A chiller's plastic tank stands on a steel deck and holds liquid as cold as -15 °C in a 30 °C room. Something between the two has to carry the tank and keep the cold from the deck.
- Tank underside: 136 × 152 mm, corner radius 20, lower edges rounded at 10. A 6 mm foam jacket round its walls makes that 148 × 164 mm, radius 26; its lower edge is glued to this part.
- A hose fitting with a flange of 28 mm diameter stands under the tank, 43.5 mm left of its centre and 7 mm forward.
- Full tank: about 3.3 kg, pressed down lightly by two straps.
- The tank may stand up to 10 mm above the deck.
- No moisture may soak in.
- 1,500 a year.

Closed-cell foam does both jobs: it insulates, and it does not soak up water. The full tank presses on it with only 33 N / 0.0146 m² = 2.3 kPa, which soft foam carries.

At 6 mm thick, about 6 W leaks in through the floor (0.036 W/mK × 0.0207 m² × 45 K / 0.006 m).

The outline is 148 × 164 mm with 26 mm corners, out to the jacket's outer face. The jacket then stands on the pad and is glued to it, with no bare strip of tank at the corner. The 28 mm hole fits the fitting's flange closely, for the same reason.

It is a flat shape with one hole, so a steel-rule die cuts it from sheet in one stroke.

CAD program (FreeCAD, mm):

```python
"""Tank floor pad."""

import FreeCAD as App
import Part
from FreeCAD import Vector

DECK_Z = 276
FOAM = 6
TANK, TANK_SIZE = Vector(17.5, 297, DECK_Z + FOAM), (136, 152, 156)
TANK_R = 20
HOSE = 16
WELD_LAND = 6
PUMP = Vector(-26, 290, 126)


def rod(d, length, start=Vector(0, 0, 0)):
    return Part.makeCylinder(d / 2, length, start)


def slab(w, h, r, z, height):
    box = Part.makeBox(w, h, height, Vector(-w / 2, -h / 2, z))
    corners = [e for e in box.Edges if e.BoundBox.ZLength > height / 2]
    return box.makeFillet(r, corners)


def pad(w, d, r, openings):
    sheet = slab(w + 2 * FOAM, d + 2 * FOAM, r + FOAM, 0, FOAM)
    for centre, size in openings:
        sheet = sheet.cut(rod(size, FOAM, centre))
    return sheet


result = pad(*TANK_SIZE[:2], TANK_R, [(Vector(PUMP.x - TANK.x, PUMP.y - TANK.y, 0), HOSE + 2 * WELD_LAND)])
Part.show(result)
```
